Design the closing disc of a DN100 butterfly valve for water, steam and oil, 16 bar, up to 200 °C. We need 3,000 a year.

Datum: pipe axis along y, stem axis along z at x = -3, y = 0. The stem is 17.95 mm, with 6 mm cross pins along x at z = -18, 0 and 18; they must come out again with a punch. Thrust washers face the disc at z = ±45.6.

A 4 mm seal pack lies against the disc at y = -16. It has a 56 mm bore and a rim about 98 mm across, and must float 0.3 mm before it is clamped. A retainer, also bored 56, reaches to y = -30 and is held by six M6 screws on 70 mm, one of them on +x. A 4 mm pin, 34 mm out at 80 degrees from +x to +z, sets the seal's one right position. A graphite gasket, 81 to 87 mm and 0.5 thick, seals behind the pack and wants squeezing to 0.3.

Pressure puts 12 kN on the shut disc, from the stem's side.

The disc is wetted and has a hub, a plate and a nose in one piece, so I cast it in 316 by the investment process and machine only the faces that work.

The plate is 90 mm across and 12.5 mm thick. Beyond the hub, pressure on the wider side gives about 4.3 kN × 16 mm = 69 N m, and some 30 MPa in the plate. The hub is 91 mm long, which leaves 0.2 mm of end play between the washers. Its pin holes run right through, so a punch can reach them.

A 55 mm nose carries the seal and retainer with 0.5 mm to spare all round, more than the float asked for. The M6 threads are blind: drilled 9.5 mm deep, they leave 3 mm of metal and no leak path. A groove 0.3 mm deep takes the gasket, so the seal bears on metal at both sides of it and the squeeze can't be overdone.

The model, in build123d:

```python
"""Disc."""

from math import cos, radians, sin
from build123d import *

CUT = Mode.SUBTRACT
PITCH = {2: 0.4, 2.5: 0.45, 3: 0.5, 4: 0.7, 5: 0.8, 6: 1, 8: 1.25, 16: 1.5}
THREAD = {"stud": 10, "disc": 7.5, "cover": 10.5, "plate": 10.5, "deck": 12.5, "pad": 14, "earth": 9, "tab": 5, "bezel": 6, "dial": 8.5, "clip": 8}  # depths
TIGHT = 0.02
CENTRE = [(0, 0)]


def polar(r, angle, x=0):
    return (x + r * cos(radians(angle)), r * sin(radians(angle)))


def bolt_circle(d, count, start=0, x=0):
    return [polar(d / 2, start + 360 * k / count, x) for k in range(count)]


STEM_X = -3
SEAL_Y = -20
PLIES = (1, 0.5, 1, 0.5, 1)  # the seal: stainless rings and graphite foils in turn, bonded and ground as one pack
SEAL_T = sum(PLIES)
SHEET_BORE = 81
SHEET_D = 87
SHEET_GAP = 0.3
SHEET_GROOVE = (SHEET_BORE - 0.6, SHEET_D + 0.6)
DISC_Y = SEAL_Y + SEAL_T
DISC_D, DISC_RIM, DISC_BACK, DISC_BACK_D = 90, 6, -3.5, 83
INDEX_PIN = [polar(34, 80)]
INDEX_D = 4
INDEX_DEEP = 6.5
NOSE_D, NOSE_Y = 55, -27.5
HUB_D = 28
HUB_L = 91
PIN_D = 6
PINS = (-18, 0, 18)
RETAINER_SCREWS = bolt_circle(70, 6)
STEM_D = 18


def level(z, x=0, y=0):
    return Plane((x, y, z), (1, 0, 0), (0, 0, 1))


def front(y, x=0, z=0):
    return Plane((x, y, z), (1, 0, 0), (0, -1, 0))


def rear(y, x=0, z=0):
    return Plane((x, y, z), (1, 0, 0), (0, 1, 0))


def right(x, y=0, z=0):
    return Plane((x, y, z), (0, 1, 0), (1, 0, 0))


def turned(points, axis=Axis.Z, at=(0, 0, 0), mode=Mode.ADD):
    """Revolves (radius, place) points about Z or Y."""
    with BuildSketch(Plane.XZ if axis == Axis.Z else Plane.XY) as section:
        Polygon(*points, align=None)
    add(Pos(at) * revolve(section.sketch, axis, mode=Mode.PRIVATE), mode=mode)


def rounds(plane, places, d, length, mode=Mode.ADD):
    with BuildSketch(plane) as circles:
        with Locations(*places):
            Circle(d / 2)
    extrude(circles.sketch, length, mode=mode)


def holes(plane, places, d, depth):
    rounds(plane, places, d, -depth, CUT)


def tapped(plane, places, m, depth):
    """Blind threads, drilled two pitches deeper."""
    holes(plane, places, m, depth)
    holes(plane, places, m - PITCH[m], depth + 2 * PITCH[m])


def make_ring(bore, d, length):
    with BuildPart() as ring:
        rounds(Plane.XY, CENTRE, d, length)
        holes(level(length), CENTRE, bore, length)
    return ring.part


def disc_casting(stock=0):
    with BuildPart() as plate:
        turned([(0, NOSE_Y - stock), (NOSE_D / 2 + stock, NOSE_Y - stock), (NOSE_D / 2 + stock, DISC_Y - stock), (DISC_D / 2, DISC_Y - stock),
                (DISC_D / 2, DISC_Y + DISC_RIM), (DISC_BACK_D / 2, DISC_BACK), (0, DISC_BACK)], Axis.Y)
        with BuildSketch(level(0, STEM_X)):
            Circle(HUB_D / 2)
            Rectangle(HUB_D, HUB_D, align=(Align.CENTER, Align.MAX), mode=CUT)
            Rectangle(HUB_D, -DISC_Y - DISC_RIM, align=(Align.CENTER, Align.MAX))
        extrude(amount=HUB_L / 2 + stock, both=True)
        fillet(plate.edges().filter_by(Axis.Z).filter_by_position(Axis.Y, DISC_BACK - 0.1, DISC_BACK + 0.1), 1.5)
    return plate.part


with BuildPart() as plate:
    add(disc_casting())
    holes(level(HUB_L, STEM_X), CENTRE, STEM_D, 2 * HUB_L)
    holes(right(STEM_X + HUB_D), [(0, z) for z in PINS], PIN_D, 2 * HUB_D)  # right through: with the disc open, a punch drives the pins out
    tapped(front(DISC_Y), RETAINER_SCREWS, 6, THREAD["disc"])
    holes(front(DISC_Y), INDEX_PIN, INDEX_D - TIGHT, INDEX_DEEP)
    holes(front(DISC_Y), INDEX_PIN, INDEX_D - 0.2, INDEX_DEEP + 1)
    add(rear(DISC_Y) * make_ring(*SHEET_GROOVE, SHEET_GAP), mode=CUT)  # the seal bears on the metal at both sides of the gasket

result = plate.part
```
